At each end of its stroke, a 32 mm air piston must land softly on a flat metal cover. The part that does this sits in a round pocket in the piston's face: 21 mm across at the mouth, 1.2 mm deep, widened to 21.8 mm over the lowest 0.7 mm. When the piston comes to rest, 1 mm is left between its face and the cover.

Each landing brings up to 0.15 J, while air at 10 bar keeps pushing with 804 N; metal must not meet metal. A 12 mm rod passes through the middle on one side of the piston. The piston must also start again from rest at 1.5 bar, with the air coming in from the rim. The part must stay in its pocket by itself, at -20 to 70 °C. There are two in each cylinder, so 40,000 a year.

I mould a ring in TPU, which is tough enough for repeated blows and soft enough to snap in. The same ring serves both piston faces.

A rim 21.8 mm across and 0.7 mm thick catches in the widened floor of the pocket with 0.4 mm all round, so there is no glue. Its back edge is chamfered to ease it in. Above the rim the ring is 21 mm across and 2.2 mm thick in all, which puts it 1 mm proud. The 14 mm hole clears the rod by 1 mm.

I estimate that a full landing squeezes it by 0.55 mm and passes on about 3 kN, which leaves 0.45 mm before metal meets; this is to be tested. Four radial slots, 1.5 mm wide, cut through the proud part. Without them the seated ring would keep the air from the middle of the piston, and the start at 1.5 bar would be weak. The mould parts at the rim's shoulder.

CAD program (FreeCAD, mm):

```python
"""Bumper. Back at z = 0, with the rim that snaps into the piston"""

import FreeCAD as App
import Part
from FreeCAD import Vector

POCKET_D, POCKET_DEEP = 21, 1.2  # a bumper's seat in each face
CATCH_D, CATCH_L = 21.8, 0.7  # its undercut
BUMPER_BORE, BUMPER_PROUD = 14, 1
BUMPER_SLOT, BUMPER_SLOTS = 1.5, 4  # let the air in under a seated bumper
BUMPER_T = POCKET_DEEP + BUMPER_PROUD


def rims(part, diameter, z):
    """The circular edges of that diameter at that height."""
    return [
        e for e in part.Edges
        if isinstance(e.Curve, Part.Circle)
        and abs(2 * e.Curve.Radius - diameter) < 1e-3
        and abs(e.Curve.Center.z - z) < 1e-3
    ]


bumper = Part.makeCylinder(CATCH_D / 2, CATCH_L)
bumper = bumper.makeChamfer((CATCH_D - POCKET_D) / 2, rims(bumper, CATCH_D, 0))
bumper = bumper.fuse(Part.makeCylinder(POCKET_D / 2, BUMPER_T)).removeSplitter()
bumper = bumper.cut(Part.makeCylinder(BUMPER_BORE / 2, BUMPER_T + 2, Vector(0, 0, -1)))

slot = Part.makeBox(
    POCKET_D - BUMPER_BORE, BUMPER_SLOT, BUMPER_PROUD,
    Vector((POCKET_D + BUMPER_BORE) / 4 - (POCKET_D - BUMPER_BORE) / 2, -BUMPER_SLOT / 2, POCKET_DEEP),
)
for i in range(BUMPER_SLOTS):
    bumper = bumper.cut(slot.rotated(Vector(0, 0, 0), Vector(0, 0, 1), 45 + i * 360 / BUMPER_SLOTS))

result = bumper.removeSplitter()
Part.show(result)
```
